Nozzle arms swing over spinning wafers, each on an upright 16 mm shaft that also lifts 30 mm. This post guides the shaft above the deck.

- Deck: 22 mm hole on the shaft's axis, M4 threads 20 mm to either side of it.
- The drive under the deck sets the shaft's line; the post must adapt to it.
- Guides: two bought polymer bushes, 16 x 18 x 15 mm, pressed in, with 0.06 mm of play on the shaft.
- The nozzle is 240 mm from the axis. Play in the bushes may move it up or down by 0.2 mm at most.
- The arm's underside comes down to 120 mm above the deck.
- A hose hole in the deck begins 33 mm from the axis.
- Load: the arm's overhang, about 0.8 N m.
- Clean room, some solvent vapour.
- Three arms a machine, 30 machines a year: 90.

Height is what steadies the nozzle. With a bush at each end of a 90 mm post, 0.06 mm of play tilts the arm by 0.06 / 90 x 240 = 0.16 mm at the nozzle; a 70 mm post would allow 0.21 and miss the limit. Above it, 30 mm stay free under the lowered arm.

The post is turned from 6061 in one piece with its flange, so the seat is square to the bore. An 18 mm bore runs right through and takes both bushes. Outside it is 28 mm, a wall of 5 mm. The arm's 0.8 N m bends that tube with 800 / 1,790 mm³ = 0.45 MPa, so the wall is ample.

The flange is 52 mm across and 8 mm thick. It stays 7 mm clear of the hose hole and has room for the M4 heads beside the tube. Its screw holes are 4.5 mm and there is no spigot, so the post can settle on the shaft's line before it is tightened.

The model, in CadQuery:

```python
"""Arm post."""

import math
import cadquery as cq


def polar(radius, angle, about=(0, 0)):
    return about[0] + radius * math.cos(math.radians(angle)), about[1] + radius * math.sin(math.radians(angle))


def circle_of(count, diameter, start=0, about=(0, 0)):
    return [polar(diameter / 2, start + 360 * k / count, about) for k in range(count)]


CLEAR = {2.5: 2.9, 3: 3.4, 4: 4.5, 5: 5.5, 6: 6.6, 8: 9}
ARM_POST_TOP = 90
ARM_POST_SCREWS = circle_of(2, 40, 90)

# A profile of (radius, z) revolved about z.
part = (
    cq.Workplane("XZ")
    .moveTo(9, 0)
    .lineTo(26, 0)
    .lineTo(26, 8)
    .lineTo(15, 8)
    .tangentArcPoint((14, 9), relative=False)
    .lineTo(14, ARM_POST_TOP - 1)
    .lineTo(13, ARM_POST_TOP)
    .lineTo(9, ARM_POST_TOP)
    .close()
    .revolve(360, (0, 0), (0, 1))
)

screw_holes = cq.Workplane("XY").pushPoints(ARM_POST_SCREWS).circle(CLEAR[4] / 2).extrude(8)

result = part.cut(screw_holes)
```
